This piece closes the bottom of a drum stand's column and anchors the three braces that hold its legs. Datum: the column axis, in the plane of the brace pivots.

The column tube ends 11 mm below the datum. Its end is ground to 22.03 mm for 21 mm, and its bore is 19.4 mm. The braces are strips 2.28 mm thick and 13.5 mm wide, ending 7.5 mm beyond their pivots. They stand 120° apart, pivot on 5 mm rivets at 27 mm radius, and swing from 45° to 85° above horizontal. The rivets need a grip of about 10 mm.

A brace can pull with 600 N, outward and up. With the legs spread, the floor is 21 mm below the datum. Expect damp storage; the finish must be bright. Quantity: 20,000 a year.

Three forks on a round boss suit zinc die-casting: the slots open along the die's pull, and at this volume the die pays. The casting is then bored, drilled and chrome-plated, with the bore left bare.

The bore is 22.00 mm, so the tube presses in 0.03 mm tight. It ends on a 2 mm floor. The braces pull the collar upward, so this shoulder bears on the tube's end and the press fit doesn't carry that load alone. A 19.8 mm opening in the floor leaves the tube open below.

Each fork is 10 mm wide with a 2.48 mm slot: 0.2 mm of room for the brace, and 3.76 mm cheeks. At 600 N the rivet presses on them with 600 / (2 × 3.76 × 5) = 16 MPa.

The boss is 29.5 mm across and reaches 13 mm below the pivots, 8 mm clear of the floor. A 3 mm pin crosses collar and tube at pivot height.

The model, in CadQuery:

```python
"""Lower collar."""

import cadquery as cq

BASE_FIT = 22
PIN_D = 3
DRAFT = 1.2
PIVOT, FORK_W, FORK_END, FORK_ROOT_H, FORK_END_H = 27, 10, 7.8, 18, 14
RIVET_HOLE = 5.1
FORK_PLAY = 0.2
BRACE_T = 2.28
LOWER_D, LOWER_DOWN, LOWER_UP = 29.5, 13, 10
LOWER_FLOOR, THROAT_D = 2, 19.8  # shoulder for the column tube's lower end
THIRDS = [120 * k for k in range(3)]


def drilled(start, direction, d, depth):
    """The room that a twist drill takes."""
    return (
        cq.Workplane(cq.Plane(origin=start, xDir=direction, normal=(0, 0, 1)))
        .polyline([(0, 0), (0, d / 2), (depth, d / 2), (depth + 0.3 * d, 0)])
        .close()
        .revolve(360, (0, 0, 0), (1, 0, 0))
    )


def forked_body(d, down, up, pivot, bar, root):
    """A boss with three forks for bars of that thickness, drafted both ways from the plane of the pivots."""
    r, end = d / 2, pivot + FORK_END
    slot = cq.Sketch().rect(end, bar + FORK_PLAY).vertices().fillet(0.5).reset()
    plan = (
        cq.Sketch()
        .circle(r)
        .parray(end / 2, 0, 360, 3)
        .rect(end, FORK_W)
        .reset()
        .clean()
        .vertices(cq.selectors.BoxSelector((-r, -r, -1), (r, r, 1)))
        .fillet(2)
        .reset()
        .parray(root + end / 2, 0, 360, 3)
        .face(slot, mode="s")
        .reset()
    )
    lower, upper = (
        [(0, s * h), (r - 0.8, s * h), (r + 0.8, s * FORK_ROOT_H / 2), (end + 0.5, s * FORK_END_H / 2)]
        for s, h in ((-1, down), (1, up))
    )
    profile = cq.Sketch().polygon([*lower, *reversed(upper), lower[0]]).vertices(">X").fillet(4).reset()
    envelope = cq.Workplane("XZ").placeSketch(profile).revolve(360, (0, 0, 0), (0, 1, 0))
    return (
        cq.Workplane("XY")
        .placeSketch(plan)
        .extrude(down + 1, taper=DRAFT)
        .mirror("XY", union=True)
        .intersect(envelope)
    )


def rivet_holes(pivot):
    hole = drilled((pivot, FORK_W, 0), (0, -1, 0), RIVET_HOLE, 2 * FORK_W)
    return [hole.rotate((0, 0, 0), (0, 0, 1), third) for third in THIRDS]


def lower_collar_body():
    return forked_body(LOWER_D, LOWER_DOWN, LOWER_UP, PIVOT, BRACE_T, LOWER_D / 2)


collar = (
    lower_collar_body()
    .faces(">Z")
    .workplane(origin=(0, 0, 0))
    .cboreHole(THROAT_D, BASE_FIT, LOWER_UP + LOWER_DOWN - LOWER_FLOOR)
)
for hole in rivet_holes(PIVOT):
    collar = collar.cut(hole)
collar = collar.cut(drilled((-LOWER_D / 2, 0, 0), (1, 0, 0), PIN_D, LOWER_D + 0.3))

result = collar
```
